Inside the robot's chest a computer hangs between the two torso sides, and a small lamp shines forward above it. Design what carries both; it also ties the two sides together at the front.

Measure from the computer's centre. The torso sides are 10 mm thick plates centred 65 mm left and right, and their front edges have M4 threads 80 mm below and 75 mm above. The computer is 110 × 110 mm, weighs 870 g, sits behind those edges and has M3 threads at ±43 mm both ways. The lamp weighs 12 g. Its 2 mm flange lies on the front, with two clearance holes for M3 at ±24 mm, 90 mm up.

Jolts from the floor may reach three times the weight. The chest is closed and dry. We need 40 a year, and the integrator should be able to take the computer out together with its carrier.

A flat sheet across both edges is enough: three times 870 g is only 26 N. Aluminium 5052, 3 mm thick, is cut by laser with no bends, and the small holes are drilled afterwards. It stays bare inside the closed chest.

The sheet is 144 wide, which covers both 10 mm edges, and 194 high, so that it reaches past the lower screws and those of the lamp. Four 4.5 holes at the corners tie the sides together. With these screws out, sheet, computer and lamp come away forward as one unit.

The computer is held from the front through four 3.4 holes. Between them is a window of 64 × 64, which takes out 32 g and leaves 18 mm of metal between each hole and the window's rounded corner. The lamp screws into M3 threads cut in the sheet itself. Six turns in 3 mm are plenty for 12 g, and no nuts are needed behind.

The part in CadQuery (millimetres):

```python
"""Computer tray. z counts from the floor, so the computer's centre is at x = 0, z = 1200. The front face is at y = 0; the computer lies against the back, at y = 3."""

import cadquery as cq

EMBLEM_Z = 1290
SIDE_X = (60, 70)
SIDE_MIDDLE = sum(SIDE_X) / 2
TRAY_T, TRAY_Z, TRAY_BOLTS_Z = 3, (1108, 1302), (1120, 1275)
COMPUTER_Z, COMPUTER_BOLTS = 1200, (43, 43)
METRIC = {2: (0.4, 2.4, 3.8, 1.5), 3: (0.5, 3.4, 5.5, 2.5), 4: (0.7, 4.5, 7, 3), 5: (0.8, 5.5, 8.5, 4), 6: (1, 6.6, 10, 5), 8: (1.25, 9, 13, 6), 10: (1.5, 11, 16, 8)}
CLEAR = {size: row[1] for size, row in METRIC.items()}


def corners(u, v, centre=(0, 0)):
    return [(centre[0] + a * u, centre[1] + b * v) for a, b in ((1, 1), (-1, 1), (-1, -1), (1, -1))]


def pair(u, *levels):
    return [(side * u, v) for v in levels for side in (1, -1)]


def rounded(width, height, radius, z):
    return (
        cq.Workplane("XZ")
        .moveTo(0, z)
        .rect(width, height)
        .extrude(-TRAY_T)
        .edges("|Y")
        .fillet(radius)
    )


def tray_blank():
    return (
        rounded(2 * SIDE_X[1] + 4, TRAY_Z[1] - TRAY_Z[0], 6, sum(TRAY_Z) / 2)
        .pushPoints(pair(SIDE_MIDDLE, *TRAY_BOLTS_Z))
        .hole(CLEAR[4])
    )


result = (
    tray_blank()
    .pushPoints(corners(*COMPUTER_BOLTS, (0, COMPUTER_Z)))
    .hole(CLEAR[3])
    .cut(rounded(64, 64, 10, COMPUTER_Z))
    .pushPoints(pair(24, EMBLEM_Z))
    .hole(3)
)
```
